- Job: the fast shaft of a robot wrist joint; carries the motor's rotor and drives a strain wave gear.
- Along the axis, from the gear end (mm):
  - 0–5: ball bearing, bore 15
  - 7.5–13.5: wave generator, bore 16.47, pressed on
  - 16–20: lip of a shaft seal for Ø18
  - 24–42: rotor, bore 26, bonded
  - 46: friction face for a brake disc with four arms, Ø25 at its hub, bore 17.2, 1.5 thick; then a 1 mm disc spring and a 3 mm nut M17 x 1
  - 52.5–57.5: ball bearing, bore 15
  - 64–67: encoder ring, bore 14, bonded
- A wire tube, Ø11.4, passes right through at another speed.
- The finished shaft must enter a stator of Ø35 bore.
- Up to 3,030 rpm; 0.53 N m in a sudden stop; the disc spring presses with 100 N.
- Grease at the gear end, dry beyond the seal.
- 1,800 a year.

Torque hardly matters here: 0.53 N m gives under 1 MPa at the Ø16.5 seat. The wave generator's press does far more: 0.03 mm of grip in a steel hub of about Ø28 makes 72 MPa of pressure, and so about 300 MPa of compression at the shaft's bore. Tempered 42CrMo4 yields at some 750 MPa and bears that. Fit, wear and thin walls decide. The wire tube needs a Ø12 bore for 0.3 mm of clearance, which leaves 1.5 mm of wall under the bearings and 1 mm under the encoder ring. Steel 42CrMo4 suits such walls, and can be given a hard track for the seal lip, which aluminium gets only as a thin coating. Tempered bar has only about 30 HRC and the lip asks for 45, so the Ø18 track is induction hardened.

The shaft is turned from tempered bar and its seal track hardened; then journals, cam seat and seal track are ground. The largest diameter is a Ø29 shoulder behind the rotor, well inside the Ø35 stator. From there the diameters step down towards both ends, so rotor, wave generator, brake disc, bearings and encoder ring slide on from their own sides and each meets a shoulder. The gear-end bearing needs a nearly sharp edge on its own: a 0.3 mm chamfer on the Ø16.5 seat would leave a flat face only up to Ø15.9, and the bearing's rounded corner can reach Ø16.2. So that chamfer is only 0.1 mm, which brings the face out to Ø16.3 and still lets the wave generator's Ø16.47 bore start. The rotor seat is Ø25.96, which leaves room for adhesive. A Ø25 collar backs the brake disc over nearly its full hub, and the M17 thread beside it sets the spring.

CAD program (build123d, mm):

```python
"""Small rotor shaft. Its gear end, the brief's 0, lies at z = -47.5; +z runs towards the encoder ring."""

import math
from types import SimpleNamespace as Sizes
from build123d import *

LARGE = Sizes(
    name="Large", r=58, inner=54.5, end=-61.7,  # barrel: outside, inside, output end
    seam=69,  # output face below the origin
    rim=(38, 0.39),  # the cap's rim: height on the axis, rise towards the port
    cap=((58, 0, 38, 0.39), (57.2, 0, 48, 0.29), (55.8, 0.2, 57, 0.2), (53.2, 0.6, 63.5, 0.14), (48.8, 1.2, 67.6, 0.11), (43, 2, 69, 0.1)),  # radius, centre, height, rise
    bead=(1.5, 4.5), cap_wall=2.2,  # the rim's bead: proud, high
    posts=(45, 135, 225, 315), post_r=50, cap_screw=12, cap_floor=4,  # standoffs and cap screws
    standoffs=(15, 15), riser=10,  # below and above the board; a third on the port side
    ring_r=55, ring_face=-57.5, shoulder=-35.5, hat_t=2.5, race_r=44, flex_r=31.8, cam=(-54, -44),  # size 25 reducer
    bolt=4, bolt_len=30, bolt_r=51, bolts=12,  # reducer screws
    floor=-25, sleeve_r=46.5, seat=11, ribs=(90, 180, 270),  # motor sleeve
    stator_r=42.5, throat_r=41.3, stack=(-27.5, -4.5), winding=5.5, gap_r=31.5, rotor_d=51,  # 85 x 23 motor
    bearing=(25, 37, 7), bearing_name="6805", shaft_bore=20, cam_d=27, neck_d=30, collar_d=36, star_d=28, ring_d=24,  # rotor shaft
    tube=(19, 16), tube_ring_d=18, tube_seat=40, tube_face=-66,  # wire tube
    star=(18, 32), solenoid_r=30, encoder_r=20.5, hub_r=22,  # brake and encoders
    seal=(30, 40, 4), plug_r=36.5,  # the shaft seal behind the reducer, and the motor's socket
    board_r=54, notch=(46, 10), sockets=(32, 22), drop=51, wire=2.4, lead=2,  # board and wires
)
SMALL = Sizes(
    name="Small", r=37.5, inner=34.5, end=-45.3,
    seam=50,
    rim=(24.8, 0.38),
    cap=((37.5, 0, 24.8, 0.38), (36.5, 0, 49.5, 0.06), (35.4, 0, 53.4, 0.03), (32.9, 0, 56.1, 0.015), (29, 0, 57.2, 0.01)),
    bead=(1.3, 3.5), cap_wall=1.8,
    posts=(60, 180, 300), post_r=29.5, cap_screw=6, cap_floor=1.8,
    standoffs=(12, 25), riser=0,
    ring_r=35, ring_face=-42, shoulder=-27.5, hat_t=1.5, race_r=27.5, flex_r=18, cam=(-41.5, -34),  # size 14 reducer
    bolt=3, bolt_len=20, bolt_r=32, bolts=8,
    floor=-20.5, sleeve_r=28.5, seat=7, ribs=(120, 240),
    stator_r=25, throat_r=24.3, stack=(-21.5, -7.5), winding=4, gap_r=17.5, rotor_d=26,  # 50 x 14 motor
    bearing=(15, 24, 5), bearing_name="6802", shaft_bore=12, cam_d=16.5, neck_d=18, collar_d=25, star_d=17, ring_d=14,
    tube=(11.4, 9), tube_ring_d=10.6, tube_seat=27, tube_face=-51,
    star=(12.5, 21), solenoid_r=20, encoder_r=12.5, hub_r=14,
    seal=(18, 26, 4), plug_r=20.8,
    board_r=33.5, notch=(28, 6), sockets=(17, 16), drop=31.5, wire=1.6, lead=1.4,
)
PLATE_T, PLATE_SPIGOT = 3, 2  # end plate
BOARD_T = 1.6
STAR_T, SPRING_T, NUT_T = 1.5, 1, 3  # slip clutch of the brake
WAVE_H = 1  # working height of the wave washer
ENCODER_T = 3
READER_T = 2
AIR_GAP = 0.5
for s in (LARGE, SMALL):
    s.under, s.top = s.seat - PLATE_SPIGOT, s.seat + PLATE_T  # faces of the end plate
    s.star_z = s.under - STAR_T - SPRING_T - NUT_T - 1
    s.board = s.top + s.standoffs[0]
    s.cover = s.board + BOARD_T + s.standoffs[1]
    s.motor_ring = s.board - READER_T - AIR_GAP - ENCODER_T
    s.output_ring = s.board + BOARD_T + READER_T + AIR_GAP
    s.tube_stop = s.tube_face + 2.5  # top of the wire tube's flange
    s.front = s.tube_stop + WAVE_H  # outer face of the front bearing, which floats on a wave washer
    s.baffle = s.shoulder + 0.1  # its underside, against which the shaft seal is pressed
    s.bolt_depth = s.floor - s.shoulder + 1.5  # tapped right through the sleeve's floor
    s.bolt_angles = [(k + 0.5) * 360 / s.bolts for k in range(s.bolts)]


def broken(points):
    """A closed outline; a third number chamfers that corner."""
    out = []
    for before, here, after in zip(points[-1:] + points[:-1], points, points[1:] + points[:1]):
        if len(here) == 2:
            out.append(tuple(here))
            continue
        for other in (before, after):
            run = math.dist(here[:2], other[:2])
            out.append(tuple(h + (o - h) * here[2] / run for h, o in zip(here[:2], other[:2])))
    return out


def outline(points, plane=Plane.XZ):
    with BuildSketch(plane) as sketch:
        with BuildLine():
            Polyline(*broken(list(points)), close=True)
        make_face()
    return sketch.sketch


def shaft_outline(s):
    d, _, wide = s.bearing
    bore, journal = s.shaft_bore / 2, d / 2
    rotor, star, top = s.rotor_d / 2 - 0.02, s.star_d / 2, s.motor_ring + ENCODER_T
    low, high, shoulder = s.stack[0] - 2, s.stack[1] + 2, s.rotor_d / 2 + 1.5
    return [(bore, s.front), (journal, s.front, 0.4), (journal, s.front + wide), (s.cam_d / 2, s.front + wide, 0.1), (s.cam_d / 2, s.cam[1]), (s.neck_d / 2, s.cam[1], 0.3), (s.neck_d / 2, low),  # the cam seat's first edge is barely broken, to leave the front bearing a flat shoulder
            (rotor, low, 0.5), (rotor, high), (shoulder, high, 0.3), (shoulder, high + 2, 0.3), (s.collar_d / 2, high + 2), (s.collar_d / 2, s.star_z, 0.3), (star, s.star_z),
            (star, s.under, 0.3), (journal, s.under), (journal, s.motor_ring, 0.3), (s.ring_d / 2 - 0.02, s.motor_ring), (s.ring_d / 2 - 0.02, top, 0.3), (bore, top)]


points = shaft_outline(SMALL)

with BuildPart() as body:
    revolve(outline(points), Axis.Z)

result = body.part
```
